- Job: keep a rack rail from sliding forward off its hooks until a finger releases it. The same piece must fit left and right rails.
- Datum: the rivet's axis on the seat face; x outward, y rearward, heights about the axis.
- Rail: web from x = -2 to 0. Flat seat 13 mm high, y = -9 to 8, for a 3 mm rivet with a 5.5 mm clinch. Opening 18.5 mm high, y = 8 to 97.5, widening to 29 mm at y = 71 to 75. Nibs 11.5 mm apart at y = 25. Lugs 14 mm apart, slanting outward, at y = 75 to 82.
- Upright: sheet from x = 0 to 2, with a window 30 mm high from y = 50.5 to 98.5; free to x = 10.
- Gear slides past: at rest, nothing beyond x = -2.
- Loads: 125 N rearward on whatever locks; release by 15 N at most.
- Dry indoor air; 100,000 a year.

A finger's force and a repeated stroke call for thin spring strip: 0.8 mm stainless 301, stamped in a progressive die and tumbled.

The arm is 14 mm high, with an 11.1 mm waist that leaves 0.2 mm at each nib. Two noses, bent 60 degrees, reach x = 2.4, right through the upright's sheet, and lock with square front edges at y = 51. The rivet is ahead of them, so the load pulls the arm straight instead of buckling it.

Behind the noses a hump carries two ears outside the web. They span 23 mm over the 18.5 mm opening and land on the web after 6.2 mm, which ends the stroke once the noses are clear. From the straight arm that stroke takes about 8 N, by 3EIδ/L³ at 65 mm, which leaves room under 15 N for a preset against the lugs.

The tab slopes back to just short of the web's inner face, where a finger can reach it. Its end widens to 17 mm to rest on the lugs. The outline is symmetric, so the leaf turns over to fit either hand.

CAD program (FreeCAD, mm):

```python
"""Latch leaf. One leaf serves both hands. Its origin is the rivet hole, on the face that lies on the pad."""

import FreeCAD as App
import Part
from FreeCAD import Vector
from math import copysign, cos, radians, sin, tan

R = 2  # rounds the corners at the finger tab's end
CORNER = 1
BAY_Y, BAY_END, BAY_H = 588, 677.5, 18.5  # the leaf's opening; its round end is long enough for a fingertip behind the tab
NIB_Y, NIB_L, NIB_H = 605, 4, 3.5  # two nibs keep the leaf from turning on its rivet
RIVET_Y = 580
RIVET_HOLE = 3.1
LEAF_T, LEAF_R, LEAF_CORNER, LEAF_PLAY = 0.8, 3.2, 0.4, 0.2  # strip, bend radius, small corners, play at the nibs
LEAF_H, TAIL_Y, TAIL_H = 14, 574, 12
NOSE_Y, NOSE_END, NOSE_ROOT, NOSE_TIP, NOSE_ANGLE = 631, 636, 4.5, 0.9, 60  # two noses reach through the upright's window
NECK_L, NECK_R = 8, 1.2  # the arm narrows gently to the noses' bends
HUMP_Y, HUMP_H, HUMP_ANGLE, CREST = 639, 11.5, 75, 4  # the hump carries the ears outside the web, and can be pushed from there
EAR_L, EAR_H, EAR_GAP = 3, 23, 6.2  # two ears on the hump land on the web's outer face once the noses are clear
TAB_L, TAB_ANGLE, GRIP_L, GRIP_H = 11, 40, 3.1, 17  # the finger tab slopes back to the web's inner face


def slope(step, angle, t, r):
    """The flat between two opposite bends that together step so far aside."""
    return (step - (2 * r + t) * (1 - cos(radians(angle)))) / sin(radians(angle))


RISER = slope(EAR_GAP + LEAF_T, HUMP_ANGLE, LEAF_T, LEAF_R)
NOSE = [(NOSE_ROOT, -NOSE_ANGLE), (NOSE_TIP, 0)]
HUMP = [(HUMP_Y - NOSE_END - NECK_R, -HUMP_ANGLE), (RISER, HUMP_ANGLE), (CREST, TAB_ANGLE), (TAB_L, 0)]
CREST_Y = HUMP_Y + (2 * LEAF_R + LEAF_T) * sin(radians(HUMP_ANGLE)) + RISER * cos(radians(HUMP_ANGLE))


def notch(edge, floor, length):
    """Corners of a nib, or of the leaf's waist round it."""
    front, rear, run = NIB_Y - length / 2, NIB_Y + length / 2, edge - floor
    return [(front - run, edge, CORNER), (front, floor, CORNER), (rear, floor, CORNER), (rear + run, edge, CORNER)]


def both_sides(half):
    """Corners (along, across, radius) of a symmetric outline, from those of its upper half."""
    return [(u, -v, r) for u, v, r in half] + half[::-1]


def arm(nose):
    """Corners of the leaf's upper edge as far as the hump, with a nose that ends so far from its middle line."""
    edge, neck, shoulder = LEAF_H / 2, NOSE_ROOT - LEAF_T / 2, BAY_Y + CORNER
    return [(TAIL_Y, TAIL_H / 2, CORNER), (shoulder, TAIL_H / 2, CORNER), (shoulder + edge - TAIL_H / 2, edge, CORNER),
            *notch(edge, BAY_H / 2 - NIB_H - LEAF_PLAY, NIB_L + 2 * LEAF_PLAY),
            (NOSE_Y - NECK_L, edge, NECK_R), (NOSE_Y - 2 * NECK_R, neck, LEAF_R), (NOSE_Y, neck, NECK_R), (NOSE_Y, nose, LEAF_CORNER),
            (NOSE_END, nose, LEAF_CORNER), (NOSE_END, neck, NECK_R), (HUMP_Y - LEAF_CORNER, neck, NECK_R), (HUMP_Y - LEAF_CORNER, HUMP_H / 2, LEAF_CORNER)]


def ear(crest):
    """Corners of the upper ear, in the middle of a crest that starts here."""
    front, rear = crest + (CREST - EAR_L) / 2, crest + (CREST + EAR_L) / 2
    return [(front, HUMP_H / 2, LEAF_CORNER), (front, EAR_H / 2, CORNER), (rear, EAR_H / 2, CORNER), (rear, HUMP_H / 2, LEAF_CORNER)]


def grip(end):
    """Upper corners of the finger tab's wide end."""
    return [(end - GRIP_L, HUMP_H / 2, LEAF_CORNER), (end - GRIP_L, GRIP_H / 2, CORNER), (end, GRIP_H / 2, R)]


def outline(corners, origin, along):
    """A flat shape from its corners (u, v, radius), with u in the given direction and v along z."""
    points = [origin + along * u + Vector(0, 0, v) for u, v, radius in corners]

    # Each corner is a single point, or three points on its arc.
    turns = []
    for i, point in enumerate(points):
        radius = corners[i][2]
        if not radius:
            turns.append([point])
            continue
        back = (points[i - 1] - point).normalize()
        ahead = (points[(i + 1) % len(points)] - point).normalize()
        half = back.getAngle(ahead) / 2
        inward = (back + ahead).normalize()
        turns.append([
            point + back * (radius / tan(half)),
            point + inward * (radius / sin(half) - radius),
            point + ahead * (radius / tan(half)),
        ])

    edges = []
    for turn, following in zip(turns, turns[1:] + turns[:1]):
        if len(turn) == 3:
            edges.append(Part.Arc(*turn).toShape())
        edges.append(Part.makeLine(turn[-1], following[0]))
    return Part.Face(Part.Wire(edges))


def section(point, heading, legs, t, r):
    """Bent sheet in section; its middle line starts at the point."""

    def left(angle):
        return Vector(-sin(radians(angle)), cos(radians(angle)), 0)

    def beside(station, distance):
        place, angle = station
        return place + left(angle) * distance

    # Flats and bends of the middle line, as (place, heading) at their ends and at the middle of each bend.
    runs = []
    for flat, turn in legs:
        start, point = point, point + left(heading - 90) * flat
        runs.append([(start, heading), (point, heading)])
        if turn:
            radius = copysign(r + t / 2, turn)
            centre = point + left(heading) * radius
            runs.append([(centre - left(a) * radius, a) for a in (heading, heading + turn / 2, heading + turn)])
            point, heading = runs[-1][-1]

    # Out along one face of the sheet and back along the other.
    edges = []
    for side, path in ((t / 2, runs), (-t / 2, [run[::-1] for run in runs[::-1]])):
        for run in path:
            points = [beside(station, side) for station in run]
            edges.append(Part.makeLine(*points) if len(points) == 2 else Part.Arc(*points).toShape())
        edges.append(Part.makeLine(beside(path[-1][-1], side), beside(path[-1][-1], -side)))
    return Part.Face(Part.Wire(edges))


# Arm and noses, whose square front edges lock the rail.
leaf = Part.makeBox(LEAF_T, NOSE_Y - TAIL_Y, LEAF_H, Vector(-LEAF_T, TAIL_Y - NECK_R, -LEAF_H / 2))
nose = section(Vector(-LEAF_T / 2, 0, 0), 90, NOSE, LEAF_T, LEAF_R)
nose.rotate(Vector(0, 0, 0), Vector(1, 0, 0), 90)
nose.translate(Vector(0, NOSE_Y - NECK_R, 0))
nose = nose.extrude(Vector(0, NOSE_END - NOSE_Y + 2 * NECK_R, 0))
leaf = leaf.fuse(nose).fuse(nose.mirror(Vector(0, 0, 0), Vector(0, 0, 1)))

# Hump, then the outline and the rivet hole.
hump = section(
    Vector(-LEAF_T / 2, NOSE_END + NECK_R, -HUMP_H / 2), 90, HUMP, LEAF_T, LEAF_R
).extrude(Vector(0, 0, HUMP_H))
blank = outline(
    both_sides([*arm(BAY_H / 2), (BAY_END, HUMP_H / 2, 0)]), Vector(-LEAF_H, 0, 0), Vector(0, 1, 0)
).extrude(Vector(2 * LEAF_H, 0, 0))
hole = Part.makeCylinder(RIVET_HOLE / 2, 2 * LEAF_H, Vector(-LEAF_H, RIVET_Y, 0), Vector(1, 0, 0))
leaf = leaf.fuse(hump).common(blank).cut(hole)

# Ears.
ears = outline(
    both_sides([(CREST_Y, HUMP_H / 2, 0), *ear(CREST_Y), (CREST_Y + CREST, HUMP_H / 2, 0)]),
    Vector(EAR_GAP, 0, 0),
    Vector(0, 1, 0),
).extrude(Vector(LEAF_T, 0, 0))
leaf = leaf.fuse(ears)

# The finger tab's wide end.
end = max(leaf.Faces, key=lambda face: face.CenterOfMass.y)
along = Vector(-sin(radians(TAB_ANGLE)), cos(radians(TAB_ANGLE)), 0)
across = along.cross(Vector(0, 0, 1))
tab = outline(
    both_sides([(-TAB_L / 2, HUMP_H / 2, 0), *grip(0)]), end.CenterOfMass - across * (LEAF_T / 2), along
).extrude(across * LEAF_T)
leaf = leaf.fuse(tab).removeSplitter()

result = leaf.translated(Vector(0, -RIVET_Y, 0))
Part.show(result)
```
